This piece joins a 40 mm servo to a strain wave reducer at a robot's shoulder, and closes the reducer's grease space. We need 600 a year.

Take the reducer's rear face as zero. It has a 48 mm pilot bore, a face O-ring of 53 mm bore, and eight through holes for M3 screws, every 45° from 0° on a 64 mm circle, which run on into the robot's body. Two more M3 heads on that circle stand 2 mm proud, at 157.5° and 337.5°. The reducer sits in a 70 mm seat, which opens into a 75 mm recess for the adapter; the recess's floor is at -0.5 mm, so that the screws clamp the reducer.

The servo's face must lie at 10.5 mm. It has a 30 mm pilot, 2.5 mm high, and two M4 screws on a 46 mm circle at 45° and 225°. Its 8 mm shaft reaches into the reducer. The joint passes 18 N m at peak. A technician must get servo and adapter off together after years in place.

Both pilots have to share one axis, so I turn spigot, face and pilot bore in one chucking from 6061 and drill afterwards.

A 73 mm disc fits the recess with 1 mm round it. Its 1.5 mm spigot centres in the reducer, and a 30 mm bore takes the servo's pilot and lets its shaft through. The disc is 9.5 mm thick, and a 57 mm boss brings the servo's face to 10.5 mm. The M3 heads are sunk 5.5 mm, with 4 mm of metal under them. On the 64 mm circle 18 N m is 563 N. Eight screws at about 2 kN each hold some 2,400 N by friction.

Two 2.5 mm pockets clear the proud heads. The M4 threads are blind, so no grease leaks past them, and a groove round the servo's pilot takes an O-ring. Four jacking holes between the screws push the adapter off when it sticks.

The part in build123d (millimetres):

```python
"""Servo adapter. The reducer's rear face is at z = 22.5 here, and the servo's face at z = 33."""

import math
from build123d import *

LEAD_IN = 0.3
PITCH = {2: 0.4, 2.5: 0.45, 3: 0.5, 4: 0.7, 5: 0.8}
CLEARANCE = {2: 2.4, 2.5: 2.9, 3: 3.4, 4: 4.5, 8: 9}
SEAT_DEPTH = 6
CASE_T = 14
BRIM_T = 2.5
BRIM_PILOT = 48
CASE_PCD, CASE_HOLES = 64, 8
FIXING_ANGLES = (157.5, 337.5)
BRIM_DEPTH = SEAT_DEPTH + CASE_T + BRIM_T
RING_GROOVE = 0.8
RING_GROOVE_W = 1.4
SERVO_DEPTH = 33
SERVO_PILOT = 30
SERVO_PCD = 46
SERVO_SCREW_ANGLES = (45, 225)
ADAPTER_D, ADAPTER_FACE, ADAPTER_BOSS_D, ADAPTER_SPIGOT = 73, 32, 57, 1.5
ADAPTER_SEAT, SINK_D = 26.5, 6
ADAPTER_TAP, JACK_ANGLES, JACK_SINK = 7.2, (67.5, 112.5, 247.5, 292.5), 2
FIXING_POCKET = 2.5  # over the heads of the reducer's own screws


def polar(radius, angle):
    return radius * math.cos(math.radians(angle)), radius * math.sin(math.radians(angle))


def turned(*outline):
    """The half section of a round piece, from (radius, z) corners."""
    with BuildSketch(Plane.XZ) as section:
        Polygon(*outline, align=None)
    return section.sketch


def bore(diameter, depth, sink=0):
    """A blind hole down from z = 0, with a drill's point and a countersunk mouth."""
    radius, point = diameter / 2, diameter / 2 * math.tan(math.radians(20))
    mouth = [(radius + sink, 0), (radius, -sink)] if sink else [(radius, 0)]
    with BuildPart() as hole:
        revolve(turned((0, 0), *mouth, (radius, -depth), (0, -depth - point)), Axis.Z)
    return hole.part


def tapped(size, depth):
    """A blind thread down from z = 0, over a tap drill that goes two pitches further."""
    with BuildPart() as hole:
        add(bore(size - PITCH[size], depth + 2 * PITCH[size]))
        Cylinder(size / 2, depth, align=(Align.CENTER, Align.CENTER, Align.MAX))
    return hole.part


CASE_SPOTS = [polar(CASE_PCD / 2, 360 / CASE_HOLES * k) for k in range(CASE_HOLES)]
FIXING_SPOTS = [polar(CASE_PCD / 2, angle) for angle in FIXING_ANGLES]
SERVO_SPOTS = [polar(SERVO_PCD / 2, angle) for angle in SERVO_SCREW_ANGLES]
JACK_SPOTS = [polar(CASE_PCD / 2, angle) for angle in JACK_ANGLES]


def adapter_outline():
    pilot, spigot, rim, tip = SERVO_PILOT / 2, BRIM_PILOT / 2 - 0.01, ADAPTER_D / 2, BRIM_DEPTH - ADAPTER_SPIGOT
    gland, floor = pilot + RING_GROOVE_W, SERVO_DEPTH - RING_GROOVE  # takes the O-ring round the servo's pilot
    return [(pilot, tip), (spigot - LEAD_IN, tip), (spigot, tip + LEAD_IN), (spigot, BRIM_DEPTH), (rim - LEAD_IN, BRIM_DEPTH), (rim, BRIM_DEPTH + LEAD_IN), (rim, ADAPTER_FACE - LEAD_IN),
            (rim - LEAD_IN, ADAPTER_FACE), (ADAPTER_BOSS_D / 2, ADAPTER_FACE), (ADAPTER_BOSS_D / 2, SERVO_DEPTH),
            (gland, SERVO_DEPTH), (gland, floor), (pilot + LEAD_IN, floor), (pilot, floor - LEAD_IN)]


with BuildPart() as adapter:
    revolve(turned(*adapter_outline()), Axis.Z)
    with Locations([(x, y, ADAPTER_FACE) for x, y in CASE_SPOTS]):
        CounterBoreHole(CLEARANCE[3] / 2, SINK_D / 2, ADAPTER_FACE - ADAPTER_SEAT)
    with Locations([(x, y, ADAPTER_FACE) for x, y in JACK_SPOTS]):
        CounterBoreHole(4 / 2, SINK_D / 2, JACK_SINK)
    with Locations([(x, y, BRIM_DEPTH) for x, y in FIXING_SPOTS]):
        Cylinder(SINK_D / 2, FIXING_POCKET, align=(Align.CENTER, Align.CENTER, Align.MIN), mode=Mode.SUBTRACT)
    with Locations([(x, y, SERVO_DEPTH) for x, y in SERVO_SPOTS]):
        add(tapped(4, ADAPTER_TAP), mode=Mode.SUBTRACT)

result = adapter.part
```
